Needed: 1,600 a year of a fixed, non-touching throttle between a vacuum pump's gas space and a drained space in front of its oil seal.
- Inside it turns a steel sleeve, 50 mm in diameter, at 2,930 rpm.
- It sits in a grey-iron end plate. The seat is a 64 mm bore that starts on a shoulder 3 mm behind the plate's chamber face; the hole through the shoulder is 53 mm.
- A 10.5 mm drain drilling crosses the seat, centred 20 mm behind the chamber face. It must stay open.
- The sleeve may reach 135 °C while the plate is at 5 °C. Bearing play moves it sideways by about 0.03 mm.
- Dry gas, no lubricant. Contact is not allowed.

Since it can't touch, the bush seals by a narrow gap broken up by grooves. The bore is 50.3 mm, a radial gap of 0.15 mm. Pressing in closes the bore by about 0.04 mm on the radius, and a hot sleeve grows 25 × 130 × 12e-6 = 0.04 mm. That leaves 0.07 mm, enough for the bearing play.

Length is 12 mm from the shoulder, which covers only 0.25 mm of the drain drilling's near edge and leaves it open. Three grooves 2 mm wide and 2 mm deep leave four lands of 1.5 mm, so gas has to squeeze through four times.

I turn it from cast tube in grey iron, the same metal as the plate, so the two grow alike and the press fit lasts. The outside is 64.08 mm, 0.08 mm tight, with 0.5 mm chamfers to start it. Seat, bore and grooves are cut in one chucking, because any eccentricity comes straight off the gap.

The part in build123d (millimetres):

```python
"""Labyrinth bush. z = 0 is the end on the seat's shoulder, 3 mm behind the plate's chamber face."""

from functools import cache
from build123d import *

LEAD_IN = 1
BUSH_PRESS = 0.08
SLEEVE_OD = 50
BUSH_OD, BUSH_L, BUSH_GAP, BUSH_GROOVES, BUSH_GROOVE_W, BUSH_GROOVE_DEPTH = 64, 12, 0.15, 3, 2, 2
BUSH_BORE, BUSH_LAND = SLEEVE_OD + 2 * BUSH_GAP, (BUSH_L - BUSH_GROOVES * BUSH_GROOVE_W) / (BUSH_GROOVES + 1)
BUSH_GROOVE_AT = [BUSH_LAND + k * (BUSH_LAND + BUSH_GROOVE_W) for k in range(BUSH_GROOVES)]
BASE = (Align.CENTER, Align.CENTER, Align.MIN)


@cache
def ring(bore, outside, length, edge=0):
    with BuildPart() as part:
        Cylinder(outside / 2, length, align=BASE)
        Cylinder(bore / 2, length, align=BASE, mode=Mode.SUBTRACT)
        if edge:
            chamfer(part.edges().filter_by(GeomType.CIRCLE), edge)
    return part.part


@cache
def make_labyrinth_bush():
    with BuildPart() as bush:
        add(ring(BUSH_BORE, BUSH_OD + BUSH_PRESS, BUSH_L))
        chamfer(bush.edges().filter_by(GeomType.CIRCLE).group_by(SortBy.RADIUS)[-1], LEAD_IN / 2)
        with Locations(*[(0, 0, z) for z in BUSH_GROOVE_AT]):
            Cylinder(BUSH_BORE / 2 + BUSH_GROOVE_DEPTH, BUSH_GROOVE_W, align=BASE, mode=Mode.SUBTRACT)
    return bush.part


result = make_labyrinth_bush()
```
